Inside a liquid dispenser a wall must part the wet space from the electrical bay behind it, and roof the bay. It carries six pumps in front and the electrics behind, about 10 kg in all.

Datum: front face, middle of the width; heights from the bench.
- Stands on a tube at z 51.2, centred 15 mm behind the face; fixed above to the underside of a tube at z 633.2, 184 mm behind. M4 screws at x 0 and ±250. The welded frame may be 1 mm out.
- Side skins at x ±398.
- Pump motors, 42 mm square, pass at x ±108, ±208, ±308, z 598.
- Deck screws M4 at x ±110, ±330, z 187.
- An air recess, 126.4 x 300.4 mm, enters from the left, centred 122 mm behind the face at z 223, and is held here.
- Cables pass low down and through the roof.
- The wall is earthed by an M4 stud at x 375, z 105.
- Two pump plates are held by M4 screws at x ±83 and ±333, z 539, and x ±158 and ±258, z 617; the electrics' plate by M4 screws at x -283, 30 and 343, z 112 and 543.
- Posts for the liquid tubes stand in front, M4 at x ±110.5, z 465. An air valve sits behind, M3 at x -344, z 472.5 and 507.5.
- Locks in the side skins, at z 426 and 13 mm in front of the face, turn their cams through the wall at x ±386.6. The cams are 2 mm thick and reach 26 mm.
- The left rear post begins 199 mm behind the face.
- 60 a year.

One folded sheet gives wall, foot and roof without a seam between wet and dry. I take 1.2 mm DC01, laser-cut, bent and powder coated. The flanges supply the stiffness.

The foot is 30 mm deep and the roof 196 mm, enough to reach its screws under the upper tube. Both sides turn back 30 mm along the skins. On the left this flange runs on to 198.5 mm, up to z 400, and becomes the wall that holds the air recess. Its opening is 128 x 302 mm, with eight clinch nuts around it.

The frame's error in depth and sideways is taken up in 7 mm holes for the M4 screws, ±1.5 mm, under large washers. In height the roof gives: bending it 1 mm at its screws takes about 12 N. For an error in the frame's width the sheet is 795 mm wide, with its right side at x 397: at the full 796 mm it would hold a side skin off by 1 mm in a frame 1 mm narrow. The wall is set against the left skin, which leaves a gap of 0 to 2 mm at the right one. A frame 1 mm out then puts the right cam 1 mm off its slot's middle, so that slot is 5.2 mm wide and leaves the cam 1.6 mm a side; 3.2 mm, as on the left, would leave it only 0.6 mm. Pump windows are 46 mm square, 2 mm clear of each motor all round. Pumps and electrics stand on pressed-in standoffs, so no loose nut is needed behind the sheet. Cable holes are 40 mm, for grommets. The earth stud is pressed into a 4 mm hole, and its seat at the back is masked before coating, so that the lug meets bare steel.

CAD program (build123d, mm):

```python
"""Bulkhead. Parts the wet space from the electrical bay; its foot stands on the lower tube, its lid is screwed up to the upper one, and its face lies on y = 0."""

from build123d import *

UP = (0, 0, 1)
LEFT = (-1, 0, 0)
RIGHT = (1, 0, 0)
SIDES = (-1, 1)
HIGH = (Align.CENTER, Align.CENTER, Align.MAX)
CLEAR = {3: 3.4, 4: 4.5, 5: 5.5}
CLINCH_HOLE = {3: 4.2, 4: 5.4}
STANDOFF_HOLE = {3: 4.2, 4: 7.1}
FLOATING = {3: 4, 4: 7, 5: 9}  # holes that take up the welded frame's tolerance; those for M4 and M5 lie under large washers
WIDTH = 800
SKIN = 1.2
BORDER_WALL = 2
TUBE = 30
FRAME_X, FRAME_Y = WIDTH / 2 - BORDER_WALL, 340
FLOOR_Z = 20
FRAME_Z = FLOOR_Z + SKIN
INNER_Y = FRAME_Y - TUBE
FASCIA_Z = 632
HEADER_Z = FASCIA_Z + SKIN
HEADER_Y = INNER_Y - TUBE / 2
CROSS_SCREWS_X = (-250, 0, 250)
LOCK_Z = 426
LOCK_BARREL = 11
CAM_L = 26
CAM_T = 2
AIR_Y = 233
AIR_Z = 223
AIR_W = 124
AIR_H = 298
AIR_SCREWS = [(s * a, k * b) for a, b in ((70, 135), (45, 157)) for s in SIDES for k in SIDES]
WALL_Y = 111
DECK_SCREWS_X, DECK_SCREW_Z = (-330, -110, 110, 330), 187
BULKHEAD_FLANGE, BAY_LID, AIR_WALL_TOP = 30, 196, 400
FRAME_OUT = 1  # the frame's error in width: the right side stands back by it, and the right cam has so much more play a side
BULKHEAD_BOTTOM, BULKHEAD_RAIL_Y, BULKHEAD_EARTH = FRAME_Z + TUBE, WALL_Y + TUBE / 2, (375, 105)
GROMMETS = [(-370, 236), (240, 254)]
GROMMET_HOLE = 40
LOW_GROMMET_X, LOW_GROMMET_Z = 200, 82
PUMP_PLATE_X, PUMP_PITCH = 208, 100
PLATE_PUMPS = (-PUMP_PITCH, 0, PUMP_PITCH)
PUMPS_X = [s * PUMP_PLATE_X + x for s in SIDES for x in PLATE_PUMPS]
PUMP_Z = 598
PUMP_HOLE = 44
PLATE_SCREWS = [(s * x, z) for x, z in ((125, 539), (50, 617)) for s in SIDES]
PUMP_PLATE_SCREWS = [(s * PUMP_PLATE_X + x, z) for s in SIDES for x, z in PLATE_SCREWS]
GATHER_X = 100
GATHER_Z = 465
P_CLIP_SCREW = 10.5
MOUNT_SCREWS = [(x, z) for x in (-283, 30, 343) for z in (112, 543)]
DUMP_X = -335
DUMP_Z = 490
DUMP_SCREWS = [(9, s * 17.5) for s in SIDES]


def on(point, axis=UP, across=None):
    """A place whose z points along the axis."""
    return Plane(point, x_dir=across, z_dir=axis).location


def block(x, y, z, mode=Mode.ADD):
    """A box between two values on each axis."""
    with Locations((sum(x) / 2, sum(y) / 2, sum(z) / 2)):
        Box(abs(x[1] - x[0]), abs(y[1] - y[0]), abs(z[1] - z[0]), mode=mode)


def holes(points, axis, d, depth):
    """Holes that enter faces which look along the axis."""
    with Locations(*[on(p, axis) for p in points]):
        Cylinder(d / 2, depth, align=HIGH, mode=Mode.SUBTRACT)


def folded(line, t, radii=None):
    """Section of a folded sheet: one face follows the line, the metal lies to its left, and the inside radius is t unless given."""
    points = [Vector(*p) for p in line]
    normals = [Vector(0, 0, 1).cross(b - a).normalized() for a, b in zip(points, points[1:])]
    pairs = list(zip(normals[:1] + normals, normals + normals[-1:]))
    other = [p + (a + b) * t / (1 + a.dot(b)) for p, (a, b) in zip(points, pairs)]
    with BuildSketch(mode=Mode.PRIVATE) as section:
        Polygon(*[(p.X, p.Y) for p in points + other[::-1]], align=None)
        for k, radius in enumerate(radii or [t] * (len(line) - 2), 1):
            outer, inner = (points[k], other[k]) if pairs[k][0].cross(pairs[k][1]).Z > 0 else (other[k], points[k])
            fillet(section.vertices().sort_by_distance(outer)[0], radius + t)
            fillet(section.vertices().sort_by_distance(inner)[0], radius)
    return section.sketch


def along_x(section, x0, x1, mode=Mode.ADD):
    """Extrudes a (y, z) section."""
    extrude(Plane.YZ.offset(x0) * section, amount=x1 - x0, dir=RIGHT, mode=mode)


t, low, high, right = SKIN, BULKHEAD_BOTTOM, HEADER_Z, FRAME_X - FRAME_OUT
air_y, air_wall = AIR_Y - WALL_Y, INNER_Y - WALL_Y - 0.5
with BuildPart() as wall:
    along_x(folded([(BAY_LID, high), (0, high), (0, low), (BULKHEAD_FLANGE, low)], t), 2 * t - FRAME_X, right - 2 * t)
    extrude(Plane.XY.offset(low + 2 * t) * folded([(-FRAME_X, BULKHEAD_FLANGE), (-FRAME_X, 0), (right, 0), (right, BULKHEAD_FLANGE)], t), amount=high - low - 4 * t, dir=UP)
    block((-FRAME_X, t - FRAME_X), (BULKHEAD_FLANGE, air_wall), (low + 2 * t, AIR_WALL_TOP))
    block((-FRAME_X, t - FRAME_X), (air_y - AIR_W / 2 - 2, air_y + AIR_W / 2 + 2), (AIR_Z - AIR_H / 2 - 2, AIR_Z + AIR_H / 2 + 2), Mode.SUBTRACT)
    holes([(-FRAME_X, air_y + y, AIR_Z + z) for y, z in AIR_SCREWS], LEFT, CLINCH_HOLE[3], t)
    with BuildSketch(Plane.XZ):
        with Locations(*[(x, PUMP_Z) for x in PUMPS_X]):
            RectangleRounded(PUMP_HOLE + 2, PUMP_HOLE + 2, 2)
        with Locations(*PUMP_PLATE_SCREWS, *MOUNT_SCREWS):
            Circle(STANDOFF_HOLE[4] / 2)
        with Locations(*[(x, DECK_SCREW_Z) for x in DECK_SCREWS_X]):
            Circle(CLEAR[4] / 2)
        with Locations(*[(s * (GATHER_X + P_CLIP_SCREW), GATHER_Z) for s in SIDES]):
            Circle(CLINCH_HOLE[4] / 2)
        with Locations(*[(DUMP_X - x, DUMP_Z + z) for x, z in DUMP_SCREWS]):
            Circle(STANDOFF_HOLE[3] / 2)
        with Locations(*[(s * LOW_GROMMET_X, LOW_GROMMET_Z) for s in SIDES]):
            Circle(GROMMET_HOLE / 2)
        with Locations(BULKHEAD_EARTH):
            Circle(4 / 2)
        for s, play in zip(SIDES, (0.6, 0.6 + FRAME_OUT)):  # the locks' cams turn into these slots
            with Locations((s * (FRAME_X + t - LOCK_BARREL - CAM_T / 2 - 0.6), LOCK_Z)):
                SlotOverall(2 * CAM_L + 4, CAM_T + 2 * play, rotation=90)
    extrude(amount=-t, mode=Mode.SUBTRACT)
    holes([(x, y - WALL_Y, z) for x in CROSS_SCREWS_X for y, z in ((BULKHEAD_RAIL_Y, low + t), (HEADER_Y, high))], UP, FLOATING[4], t)
    holes([(x, y - WALL_Y, high) for x, y in GROMMETS], UP, GROMMET_HOLE, t)

result = wall.part
```
